- Carries the two push buttons, open and close, in front of a breaker's mechanism.
- The mechanism stands between two upright steel plates, 124.5 mm apart inside. Datum: the inner face of the left plate, the plates' front edges, and the buttons' height.
- Button axes: 26 and 68 mm from the left plate, both at datum height, pointing forward.
- Each button slides in a brass bush with a 12 mm shank and a 15 mm flange, which this part holds.
- A return spring, 18 mm across, stands round each bush on a flat 7 mm ahead of the plates' edges. It pushes with 5 to 9 N.
- Each plate has two 3.6 mm holes, 8 mm behind its edge and 6 mm above and below datum, reached from outside.
- A button pushed home bears on its bush: allow 100 N.
- 1,000 a year.

Two plates to reach and one flat face to offer make a U. It is laser cut from 3 mm S355, bent twice, and zinc plated. Its legs fit between the plates, 124.5 mm over the outside.

The face is 24 mm high, so each 18 mm spring has a full seat. It lies 7 mm ahead of the plates' edges. The legs reach back 19.5 mm from it, past the screw holes at 15 mm.

The worst push is on the button near mid-span. Taken as a simple beam, 100 N gives 100 x 68 x 56.5 / 124.5 = 3,090 N mm. The section through the bush's hole has only 12 mm of width left, or 18 mm³, so the stress is 171 MPa, about half of yield.

The 12 mm holes are reamed, since the bushes are pressed in and must stand square. The legs are tapped M3: six turns in 3 mm, and no nuts to hold inside a crowded mechanism.

CAD program (OpenSCAD, mm):

```openscad
// Button bridge. Its origin lies on the front face, midway between the buttons and at their height; x points forward, y to the right.
// The left plate's inner face is at y = -47, the plates' front edges are at x = -7.

$fn = 96;

CAB_FRONT = 779;
COVER_T = 2;
FASCIA_DEPTH = 12;
FASCIA_X = CAB_FRONT + COVER_T;
BUTTON_Y = 21;
BUTTON_DEPTH = 10;
BUTTON_TRAVEL = 7.5;
BUTTON_X = FASCIA_X + FASCIA_DEPTH + 3;
LEFT = -47;
RIGHT = 77.5;
BUSH_X = BUTTON_X - BUTTON_DEPTH - BUTTON_TRAVEL;
BRIDGE_T = 3;
BRIDGE_H = 24;
BRIDGE_DEPTH = 19.5;
BRIDGE_X = BUSH_X - 1.5;
SCREW_X = 762;
SCREW_Z = [-6, 6];
eps = 0.1;

// A rounded block, inset from the outside of the bridge and running on past its open side.
module outline(inset, radius) {
    edge = inset + radius;
    offset(r = radius)
        translate([-2 * BRIDGE_DEPTH, LEFT + edge])
            square([2 * BRIDGE_DEPTH - edge, RIGHT - LEFT - 2 * edge]);
}

// The section of a sheet bent into a U, with that inner radius.
module folded(thickness, radius) {
    intersection() {
        difference() {
            outline(0, radius + thickness);
            outline(thickness, radius);
        }
        translate([-BRIDGE_DEPTH, LEFT])
            square([BRIDGE_DEPTH, RIGHT - LEFT]);
    }
}

difference() {
    linear_extrude(height = BRIDGE_H, center = true)
        folded(BRIDGE_T, 2 * BRIDGE_T);

    // Buttons
    for (y = [-BUTTON_Y, BUTTON_Y])
        translate([-BRIDGE_T - eps, y, 0])
            rotate([0, 90, 0])
                cylinder(d = 12, h = BRIDGE_T + 2 * eps);

    // Screws, through both flanges
    for (z = SCREW_Z)
        translate([SCREW_X - BRIDGE_X, LEFT - eps, z])
            rotate([-90, 0, 0])
                cylinder(d = 3, h = RIGHT - LEFT + 2 * eps);
}
```
